- Closes the rear of a robot's forearm and carries the three wrist motors. Their pinions run in oil in front of it.
- Datum: the drive shafts' common axis on the forearm's rear face; y across, z up.
- Motors, 12 kg each: 90 mm from the axis at 0°, 114° and -114°; pilot 110 with its own O-ring, oil-tight shaft seal, four M8 on 130. Pinions of 64 mm must pass through.
- The inner shaft ends here in a ball bearing 15 x 32 x 9, which pushes rearward with up to 1.2 kN.
- Forearm face: y -107 to 161, z -160 to 207, corner radius 41. M8 threads at (-80, 181), (30, 189), (135, 181), (140, 96), (140, -84), (135, -134), (50, -143), (-91, 0). The face is open to the oil, 136 mm wide round the axis and 72 mm wide round each motor's.
- Connector box on the rear: M6 at (20, 159), (55, 183), (105, 183), (140, 79).
- Motors are changed on site. 200 a year.

Three gear meshes depend on where the motors stand against the central shaft. So all three pilots and the shaft's bearing seat are bored in one plate, milled from 25 mm 6061-T6 precision plate. Aluminium is strong enough for motors of 12 kg.

Each pilot is 5 mm deep. Behind it a 68 mm passage clears the 64 mm pinion, so a motor draws out with its pinion on. The M8 threads are 16 mm deep and blind, which keeps oil from them.

The bearing sits 9 mm deep in the front face. A 26 mm relief behind it leaves a ledge under the outer ring only, and 15 mm of metal take the thrust.

The oil is held by one O-ring groove, 2.5 x 1.6 mm, that rounds all three passages at 42 mm from the motor centres. The eight forearm screws lie outside it and need no seals. The outline matches the forearm's rim.

The model, in FreeCAD:

```python
"""Motor plate. Its x and y are the brief's y and z. The origin is on the front face, 41 above the drive shafts' axis, and z points forward."""

import math
import FreeCAD as App
import Part
from FreeCAD import Vector

FORE_DROP = 41
PITCH = {3: 0.5, 4: 0.7, 5: 0.8, 6: 1, 8: 1.25, 10: 1.5, 12: 1.75, 16: 2, 20: 2.5, 24: 3}
TAP_DRILL = {3: 2.5, 4: 3.3, 5: 4.2, 6: 5, 8: 6.8, 10: 8.5, 12: 10.2, 16: 14, 20: 17.5, 24: 21}
CLEAR = {3: 3.4, 4: 4.5, 5: 5.5, 6: 6.6, 8: 9, 10: 11, 12: 13.5, 16: 17.5, 20: 22, 24: 26}
LEAD_IN = 0.8
UP = Vector(0, 0, 1)
DOWN = Vector(0, 0, -1)


def polar(r, angle, centre=(0, 0)):
    return centre[0] + r * math.cos(math.radians(angle)), centre[1] + r * math.sin(math.radians(angle))


def around(count, first=0):
    return [first + 360 * k / count for k in range(count)]


def seat(at, up, d, depth, fit=False):
    """A round seat from its floor at to its mouth, with a 45 degree lead-in if it is a fit."""
    at = Vector(*at)
    cut = Part.makeCylinder(d / 2, depth, at, up)
    if fit:
        mouth = Part.makeCone(d / 2, d / 2 + LEAD_IN, LEAD_IN, at + up * (depth - LEAD_IN), up)
        cut = cut.fuse(mouth)
    return cut


def tapped_hole(x, y, d, depth):
    """A tapped hole from the plate's back face, with its drill point."""
    r, drilled_depth = TAP_DRILL[d] / 2, depth + 2.5 * PITCH[d]
    thread = Part.makeCylinder(d / 2, depth, Vector(x, y, -MOTOR_PLATE))
    drill = Part.makeCylinder(r, drilled_depth, Vector(x, y, -MOTOR_PLATE))
    point = Part.makeCone(r, 0, 0.6 * r, Vector(x, y, drilled_depth - MOTOR_PLATE))
    return thread.fuse([drill, point])


SIDES = (1, -1)
SMALL_MOTOR = {"pilot": 110, "pcd": 130, "screw": 8}  # flange FF130, with a long shaft made to order
MOTOR_SCREWS = around(4, 45)
MOTOR_PLATE = 25
FORE_RIM = (-107, 161, -201, 166, 41)
WRIST_TEETH, WRIST_MODULE, WRIST_MOTOR_ANGLES = (30, 60), 2, (114, -114, 0)  # A4, A5, A6
WRIST_MOTOR_AT = [polar(sum(WRIST_TEETH) * WRIST_MODULE / 2, a, (0, -FORE_DROP)) for a in WRIST_MOTOR_ANGLES]
PLATE_SCREWS = [(-80, 140), (30, 148), (135, 140), (140, 55), (135, -175), (50, -184), (140, -125), (-91, -41)]
GROOVE_WIDE = 2.5
GROOVE_DEEP = 1.6
WRIST_MOTOR_HOLES = [polar(SMALL_MOTOR["pcd"] / 2, a, centre) for centre in WRIST_MOTOR_AT for a in MOTOR_SCREWS]
FORE_BOX_AT, FORE_BOX_SCREWS = (80, 80), [(-60, -38), (-25, -62), (25, -62), (60, 42)]
MOTOR_PLATE_CUTS = [seat((0, -FORE_DROP, -9), UP, 32, 9, True), seat((0, -FORE_DROP, -10), UP, 26, 1),
                    *[seat((y, z, 5 - MOTOR_PLATE), DOWN, SMALL_MOTOR["pilot"], 5, True) for y, z in WRIST_MOTOR_AT],
                    *[seat((y, z, 0.5), DOWN, 68, MOTOR_PLATE - 4.5) for y, z in WRIST_MOTOR_AT],
                    *[tapped_hole(FORE_BOX_AT[0] + x, FORE_BOX_AT[1] - y, 6, 12) for x, y in FORE_BOX_SCREWS],
                    *[tapped_hole(y, z, SMALL_MOTOR["screw"], 16) for y, z in WRIST_MOTOR_HOLES],
                    *[Part.makeCylinder(CLEAR[8] / 2, MOTOR_PLATE + 1, Vector(y, z, -MOTOR_PLATE)) for y, z in PLATE_SCREWS]]


def plate_groove():
    """The O-ring groove round the three pinions."""
    corners = [Vector(y, z, -GROOVE_DEEP) for y, z in WRIST_MOTOR_AT]
    triangle = Part.Face(Part.makePolygon(corners + corners[:1]))
    outer, inner = (triangle.makeOffset2D(42 + s * GROOVE_WIDE / 2).extrude(Vector(0, 0, GROOVE_DEEP)) for s in SIDES)
    return outer.cut(inner)


x0, x1, y0, y1, r = FORE_RIM
plate = Part.makeBox(x1 - x0, y1 - y0, MOTOR_PLATE, Vector(x0, y0, -MOTOR_PLATE))
plate = plate.makeFillet(r, [e for e in plate.Edges if abs(e.BoundBox.ZLength - MOTOR_PLATE) < 0.01])
plate = plate.cut(plate_groove())
plate = plate.cut(MOTOR_PLATE_CUTS).removeSplitter()

result = plate
Part.show(result)
```
